This is the last piece of a robot arm, where users bolt on their tools. Its outer face must follow ISO 9409-1-50-4-M6: four M6 on a 50 mm circle, a 63 mm pilot, a 31.5 mm recess and a 6 mm pin hole. That face lies 68 mm from the shoulder of the last joint.

The joint offers a spigot 81.94 mm across and 13 mm long, with eight radial M4 threads 6.5 mm from its shoulder, one of them 6° out of step. The joint's housing is 102 mm across outside, and a 1 mm thick rubber band, 12 mm wide and 92 mm across outside once fitted, will cover the screws. Wrist torque peaks at 105 N m. Tool and load weigh 25 kg, and 150 flanges are needed a year.

Nearly every face is round and must run true to the joint, which makes this a lathe part. I turn it from 6061 in two chuckings, and drill both hole patterns in jigs.

An 82 mm socket slips over the spigot, and eight countersunk M4 screws hold it from the side. At 105 N m each takes 105 / 0.041 / 8 = 320 N. The one screw out of step means that the flange fits one way only, so a tool keeps its angle after service. A seat 1 mm deep lets the band lie flush at 92 mm.

Toward the tool, the body narrows to the 63 mm pilot for its last 26 mm. Inside it is hollowed to save mass at the arm's end. The hollow stops 18 mm short of the face, because the M6 holes with their drill tips are 16.5 mm deep. A 22 mm hole joins it to the recess.

The part in build123d (millimetres):

```python
"""Tool flange."""

import math
from dataclasses import dataclass
from build123d import *

FLANGE_DROP = 120
JOINT_GAP = 1
BAND_T = 1
PILOT = 2
SINK = 0.3
ODD_SCREW = 6


@dataclass(frozen=True)
class Size:
    """One size of joint. z runs from the housing's mouth to its cap, x along its branch."""

    name: str
    r: float
    wall: float
    top: float
    seam: tuple  # height of the cap's edge at the branch, in the middle and at the back
    facet: float
    blend: float
    branch_r: float
    branch_z: float
    branch_l: float
    socket_r: float  # all sizes from here on are inside the housing
    spigot_l: float
    spigot_wall: float
    rim_screws: tuple  # thread, length, count
    seal_r: float
    flange_t: float
    gear: int
    ratio: int
    gear_r: float
    spline: tuple  # bore radius, outer radius, width
    race: tuple  # radius, width
    brim_t: float
    gear_screws: tuple  # thread, length, count, circle radius
    output_screws: tuple
    casing_r: float
    casing_t: float
    ledge_t: float
    notch: tuple  # in the ledge, for the motor's leads: width, and the radius that its round end is centred on
    stator: tuple  # radius, bore radius, stack, end winding
    bearing: tuple  # name, bore radius, outer radius
    clip: tuple  # DIN 9925 snap ring: the groove's radius and width, the ring's section
    nose_seat: float  # radius of the seal between rotor shaft and output flange
    shaft_bore: float
    tube: tuple  # diameters: outside and bore as sold, both ends, journal
    brake: tuple  # radius, height, screw circle radius, screw length
    posts: tuple  # circle radius, lower and upper length
    cap_screws: tuple  # thread, length, circle radius, boss radius
    cable: float
    phase_pitch: float  # of the motor's terminals on the drive board

    bore = property(lambda s: s.r - s.wall)
    spline_z = property(lambda s: s.flange_t - JOINT_GAP)
    recess_z = property(lambda s: s.spline_z - NOSE_SEAL_W)
    race_z = property(lambda s: s.spline_z + s.spline[2])
    brim_z = property(lambda s: s.race_z + s.race[1])
    casing_z = property(lambda s: s.brim_z + s.brim_t)
    skirt_z = property(lambda s: s.brim_z - PILOT)
    skirt_r = property(lambda s: min(s.gear_r + 2.5, s.bore - 0.4))
    ledge_z = property(lambda s: s.casing_z + s.casing_t)
    web_z = property(lambda s: s.casing_z + 8)
    spring_z = property(lambda s: s.casing_z + 0.5 - SPRING_GAP)
    seal_z = property(lambda s: s.spring_z - 2)
    stack_z = property(lambda s: s.web_z + 2 + s.stator[3])
    bell_z = property(lambda s: s.stack_z + s.stator[2] + s.stator[3] + 4)
    brake_z = property(lambda s: s.bell_z + 8)
    hub_z = property(lambda s: s.brake_z + 0.3 * s.brake[1])
    reader_z = property(lambda s: s.brake_z + s.posts[1])
    ring_z = property(lambda s: s.reader_z - 8.5)
    board_z = property(lambda s: s.reader_z + BOARD_T + s.posts[2])
    plug_r = property(lambda s: 0.9 * s.posts[0] - 1)
    board_r = property(lambda s: s.posts[0] + 5)
    bell_circle = property(lambda s: (s.casing_r + s.stator[0]) / 2)
    o_ring = property(lambda s: round(s.spline[0] + s.output_screws[3] - CLEAR[s.output_screws[0]] / 2 - CORD))
    rim_o_ring = property(lambda s: round(s.race[0] + s.gear_screws[3] - CLEAR[s.gear_screws[0]] / 2 - CORD))


BOARD_T = 1.6
SPRING_GAP = 2
NOSE_SEAL_W = 4
CORD = 1
SMALL = Size("Wrist", 51, 4, 152, (110, 101, 72), 8, 4, 46, 51, 68, 41, 13, 6, (4, 10, 8), 43.5, 5, 20, 100, 45, (25.5, 34.5, 14), (35, 18), 3, (3, 35, 12, 42), (3, 25, 16, 31),
             36.5, 6, 8, (12.7, 38.5), (30, 19.5, 26, 5), ("6804", 10, 16), (9.6, 1.3, 1.75, 1.2), 13, 7.75, (14.287, 11.112, 13.4, 14), (27, 15, 23, 20), (32, 25, 8), (3, 10, 44, 4), 4.5, 5.4)
TOOL_CIRCLE, TOOL_PILOT, TOOL_RECESS, TOOL_PIN = 25, 31.5, 15.75, 6  # ISO 9409-1-50-4-M6
PITCH = {3: 0.5, 4: 0.7, 5: 0.8, 6: 1, 8: 1.25, 10: 1.5, 12: 1.75}
CLEAR = {3: 3.4, 4: 4.5, 5: 5.5, 6: 6.6, 8: 9, 10: 11, 12: 13.5}
ALONG_X = Rot(0, 90, 0)
FLIP = Rot(180, 0, 0)


def at_angles(r, angles, z=0, turn=Rot()):
    return [Rot(0, 0, a) * Pos(r, 0, z) * turn for a in angles]


def on_circle(r, count, z=0, turn=Rot()):
    return at_angles(r, [(k + 0.5) * 360 / count for k in range(count)], z, turn)


def broken(profile):
    """A corner (r, z, c) becomes a chamfer of c."""
    points = []
    for k, (r, z, *c) in enumerate(profile):
        for other in (profile[k - 1], profile[(k + 1) % len(profile)]) if c else ():
            share = c[0] / math.dist((r, z), other[:2])
            points.append((r + (other[0] - r) * share, z + (other[1] - z) * share))
        points += [] if c else [(r, z)]
    return points


def outline(points, plane=Plane.XY):
    with BuildSketch(plane) as sketch:
        Polygon(*broken(points), align=None)
    return sketch.sketch


def turn_round(profile, mode=Mode.ADD):
    revolve(outline(profile, Plane.XZ), Axis.Z, mode=mode)


def cut_round(places, profile):
    with BuildPart() as tool:
        turn_round(profile)
    with Locations(*places):
        add(tool.part, mode=Mode.SUBTRACT)


def tap_blind(places, d, depth):
    core, floor = (d - PITCH[d]) / 2, depth + 3 * PITCH[d]
    cut_round(places, [(0, 0), (d / 2, 0), (d / 2, -depth), (core, -depth), (core, -floor), (0, -floor - core * 0.6)])


def drill_blind(places, d, depth):
    cut_round(places, [(0, 0), (d / 2, 0), (d / 2, -depth), (0, -depth - 0.3 * d)])


def countersink(places, d, depth):
    """For ISO 10642 heads, whose tops lie at the places."""
    head, hole = 1.12 * d, CLEAR[d] / 2
    cut_round(places, [(0, 1), (head + 1, 1), (hole, hole - head), (hole, -depth), (0, -depth)])


def rim_places(s, r):
    """The radial screws that hold a spigot in a socket whose mouth lies at z = 0. One stands out of step, so that they fit one way only."""
    count = s.rim_screws[2]
    return at_angles(r, [(k + 0.5) * 360 / count + ODD_SCREW * (k == 0) for k in range(count)], -s.spigot_l / 2, ALONG_X)


def rim_heads(s, socket_r=None):
    return rim_places(s, (socket_r or s.socket_r) + s.branch_r - s.socket_r - BAND_T - SINK)


def socket(s):
    """From the band's shoulder round to the bore of a turned socket whose mouth lies at z = 0."""
    return [(s.branch_r, 1 - s.spigot_l), (s.branch_r - BAND_T, 1 - s.spigot_l), (s.branch_r - BAND_T, 0), (s.socket_r, 0, 0.5)]


TOOL_FLANGE_L = FLANGE_DROP - SMALL.branch_z - JOINT_GAP


def tool_flange_profile():
    s, h = SMALL, TOOL_FLANGE_L
    nose = [(11, 6.2 - h), (TOOL_RECESS, 6.2 - h), (TOOL_RECESS, -h, 1), (TOOL_PILOT - 0.01, -h, 1), (TOOL_PILOT - 0.01, 26 - h), (s.branch_r - 4, 26 - h, 2), (s.branch_r, -22)]
    return nose + socket(s) + [(s.socket_r, -16), (s.socket_r - 6, -34), (22, -34), (22, 18 - h), (11, 18 - h)]


with BuildPart() as part:
    turn_round(tool_flange_profile())
    countersink(rim_heads(SMALL), SMALL.rim_screws[0], SMALL.wall + 1)
    tap_blind(on_circle(TOOL_CIRCLE, 4, -TOOL_FLANGE_L, FLIP), 6, 12)
    drill_blind(at_angles(TOOL_CIRCLE, [90], -TOOL_FLANGE_L, FLIP), TOOL_PIN, 9)

result = part.part
```
